At the driven end of a vacuum switch this wall carries a plastic stem guide and a bellows, and 5,000 are needed a year. From its outer face as datum, the guide's 32 mm sleeve passes through, two opposite lugs, 4 mm wide, 1.8 mm high, round-ended and reaching 31 mm from the axis, bring in up to 40 Nm, and three M3 screws on a 57 mm circle, one square to the lugs, enter 3 mm. Inside, the bellows' 49 mm cuff occupies 4.5 to 7 mm, a copper cup of 101.9 mm bore, 109 mm flange and 1.6 mm bend radius sits at 1.6 mm, and a screen of 88.4 mm bore sits at 3.2 mm; all three are brazed, and vacuum lies outside the bellows.

The screws stand where there is vacuum behind the plate, so their holes must stay blind. That settles the thickness: 7 mm of 304L leaves 2.2 mm beyond the 4.8 mm drilled depth, less the drill's point. The threads run 4 mm deep for 3 mm of screw.

The round seats are turned together. A 32 mm bore takes the guide, with a 0.5 mm chamfer at its mouth. A socket, 49.1 mm wide and 2.5 mm deep, takes the bellows' cuff with room for filler. A thin 111 mm rim, a 1.6 mm cove and a 101.8 mm shoulder seat the cup, and an 88.3 mm boss centres the screen.

A slot 4 mm wide is then milled across the outer face. It fits the lugs' flanks closely, so the torque passes through them and not through the small screws. It is 2 mm deep and 62.4 mm long, which leaves the lugs 0.2 mm at floor and ends.

CAD program (CadQuery, mm):

```python
"""Moving end plate."""

import math

import cadquery as cq

BRAZE_GAP = 0.1  # on the diameter: off the shoulder and the boss, added to the socket
EDGE = 0.5  # broken edges
RIM_D, RIM_T, RIM_ROUND, RIM_EDGE = 111, 1.6, 1.2, 0.3
CUP_D = 103.5
CUP_T, CUP_BEND = 0.8, 1.2  # soft copper grows with the plate in the furnace, and yields as it cools
CUP_BORE, COVE = CUP_D - 2 * CUP_T, CUP_BEND + CUP_T / 2
MOVING_PLATE_T = 7
SHOULDER_H = RIM_T + COVE
BELLOWS_D = 49
CUFF_H = 2.5  # the bellows' cuff is brazed in the plate's socket
BELLOWS_SEAT_D = BELLOWS_D + BRAZE_GAP
SHIELD_T = 0.8
END_SHIELD_D = 90
BOSS_D = END_SHIELD_D - 2 * SHIELD_T - BRAZE_GAP
GUIDE_D = 32
LUG_W, LUG_H, LUG_END = 4, 1.8, 31  # a push fit between the flanks of the plate's cross slot
LUG_ROOM = 0.2  # at the slot's ends and floor
SCREWS = 3
SCREW_CIRCLE = 57
SCREW_D = 3
SCREW_PITCH = 0.5
SCREW_THREAD_DEPTH, SCREW_DRILL_DEPTH = 4, 4.8  # blind, so that the plate stays vacuum-tight
SCREW_PLACES = cq.Workplane("XY").polarArray(SCREW_CIRCLE / 2, 90, 360, SCREWS)


def end_plate(thickness, bore):
    """A disc with a thin round rim, a cove in which the seal cup nests, and a boss that centres the end shield."""
    rim, cup, boss = RIM_D / 2, (CUP_BORE - BRAZE_GAP) / 2, BOSS_D / 2
    cove_mid = COVE * math.sqrt(0.5)
    return (
        cq.Workplane("XZ")
        .moveTo(0, 0)
        .lineTo(rim, 0)
        .lineTo(rim, RIM_T)
        .lineTo(cup + COVE, RIM_T)
        .threePointArc((cup + COVE - cove_mid, SHOULDER_H - cove_mid), (cup, SHOULDER_H))
        .lineTo(boss, SHOULDER_H)
        .lineTo(boss, thickness)
        .lineTo(0, thickness)
        .close()
        .revolve(360, (0, 0, 0), (0, 1, 0))
        .faces("<Z")
        .edges()
        .fillet(RIM_ROUND)
        .edges(cq.selectors.RadiusNthSelector(-1))
        .edges(">Z")
        .fillet(RIM_EDGE)
        .cut(cq.Workplane("XY").circle(bore / 2).extrude(thickness))
    )


plate = (
    end_plate(MOVING_PLATE_T, GUIDE_D)
    .faces("<Z")
    .edges(cq.selectors.RadiusNthSelector(0))
    .chamfer(EDGE)
)
plate = plate.cut(
    cq.Workplane("XY", origin=(0, 0, MOVING_PLATE_T)).circle(BELLOWS_SEAT_D / 2).extrude(-CUFF_H)
)
plate = plate.cut(
    cq.Workplane("XY").slot2D(2 * (LUG_END + LUG_ROOM), LUG_W).extrude(LUG_H + LUG_ROOM)
)
plate = plate.cut(SCREW_PLACES.circle(SCREW_D / 2).extrude(SCREW_THREAD_DEPTH))
plate = plate.cut(SCREW_PLACES.circle((SCREW_D - SCREW_PITCH) / 2).extrude(SCREW_DRILL_DEPTH))

result = plate
```
